A hardened steel pin, 2.5 mm (0 to 0.01 under size), stands in a moulded deck of glass-filled nylon and carries the gears of a servo. Without help it would dig into the plastic. Design the bush that holds its lower end.

Datum is the deck's upper face. The deck is 2.5 mm thick, and at least 0.8 mm must remain under the pin, whose end is at −1.7 mm. The pin is put in by hand after the bush. It pushes sideways with 200 N at stall; keep the pressure on the nylon below 35 MPa.

A steel gear turns on the pin directly above, with its underside at +0.3 mm. It needs a thrust face and 0.1 mm of end play. The gear runs at up to 3,300 rpm in grease. One bush per servo, 30,000 servos a year.

Depth is the scarce size: only 1.7 mm is available in the deck, and the chamfers at the bush's lower edge (0.1 mm) and at the hole's mouth (0.15 mm) leave 1.45 mm of it to bear. To keep 200 N below 35 MPa the bush must be at least 3.95 mm across. I make it 4.0 mm, which gives 200 / (4.0 × 1.45) = 34.5 MPa, just inside the limit.

A flange 4.8 mm across and 0.2 mm thick rests on the deck. It sets the depth when the bush is pressed in, and its top is the gear's thrust face, leaving the 0.1 mm of end play.

Brass runs well against hardened steel in grease and turns quickly from bar in one holding. The outside is knurled to grip the nylon, and its lower edge is chamfered for pressing in. The bore is 2.51 mm, so the pin goes in with a push of the hand and stands without noticeable tilt. A countersink at the top guides it.

CAD program (CadQuery, mm):

```python
"""Pin bush."""

import cadquery as cq

CENTRE_PIN_D = 2.5
DECK_BUSH = (CENTRE_PIN_D, 4.0, 1.7)
BUSH_PLAY = 0.01
BUSH_FLANGE = 0.4
BUSH_FLANGE_T = 0.2
EDGE = 0.1


def turned(points):
    """A solid turned about Z from a half section through (diameter, z) points."""
    return cq.Workplane("XZ").polyline([(d / 2, z) for d, z in points]).close().revolve(360, (0, 0), (0, 1))


def flanged_bush(pin_d, d, length):
    bore_d, flange_d = pin_d + BUSH_PLAY, d + 2 * BUSH_FLANGE
    # the body's knurl is drawn smooth; the flange is the gear's thrust face
    return turned([(bore_d, -length), (d - 2 * EDGE, -length), (d, EDGE - length), (d, 0), (flange_d, 0),
                   (flange_d, BUSH_FLANGE_T), (bore_d + 3 * EDGE, BUSH_FLANGE_T), (bore_d, BUSH_FLANGE_T - 1.5 * EDGE)])


result = flanged_bush(*DECK_BUSH)
```
